Ballast hangs under a robot's deck in both rear corners, to keep its castors pressed to the floor. Each stack is 76 mm high and made of equal pieces; a separate foot closes it below. With x forward from the drive axle and y from the robot's middle, two M8 bolts pass through at (-130, 199) and (-182, 158). The deck's edge is an arc of 240 mm radius about (-25, 0), and ends in front at x -109. A castor bracket has its outer face at y 142. Each stack should weigh at least 2.5 kg without its foot. The maker cuts plate up to 15 mm, and mostly stocks 4 mm for the frame. 400 robots a year, with two stacks each.

A 76 mm block is beyond the shop's cutting, so the stack is layered. Thicker plate would mean fewer pieces, but 4 mm S235 is in the shop already. At about 95 x 71 mm the piece is small enough to nest between the frame's larger blanks. The price is handling: 19 layers a stack, 15,200 a year.

The outline fills the corner. It stays 2 mm inside the deck's edge, so that the deck takes the knocks, and 4 mm from the castor bracket. About 4,400 mm² at 4 mm weighs 0.14 kg, and 19 of them 2.6 kg.

The holes are 9 mm, for M8. The plate is flat and has no countersink, so the same piece turned over serves the other side. It is laser cut, tumbled to take off burrs that would hold the layers apart, and thinly painted so the stack stays tight.

CAD program (CadQuery, mm):

```python
"""Rear ballast plate."""

import cadquery as cq

PLATE = 4
CLEAR = {3: 3.4, 4: 4.5, 5: 5.5, 6: 6.6, 8: 9}  # clearance holes, ISO 273
TAIL_R = 240
TAIL_CENTRE = -25
RECESS_REAR = -109
EAR_R = 12
BALLAST_INSET = 2
BALLAST_IN_Y = 146
REAR_BOLTS = ((-130, 199), (-182, 158))
thickness = PLATE

corner = (
    cq.Workplane("XY")
    .box(TAIL_R, TAIL_R, thickness, centered=(False, False, True))
    .translate((RECESS_REAR - BALLAST_INSET - TAIL_R, BALLAST_IN_Y, 0))
)

result = (
    cq.Workplane("XY")
    .center(TAIL_CENTRE, 0)
    .circle(TAIL_R - BALLAST_INSET)
    .extrude(thickness / 2, both=True)
    .intersect(corner)
    .edges("|Z").edges(">Y").fillet(EAR_R - BALLAST_INSET)
    .edges("|Z").edges("<Y").fillet(6)
    .faces(">Z").workplane(origin=(0, 0, 0))
    .pushPoints(REAR_BOLTS)
    .hole(CLEAR[8])
)
```
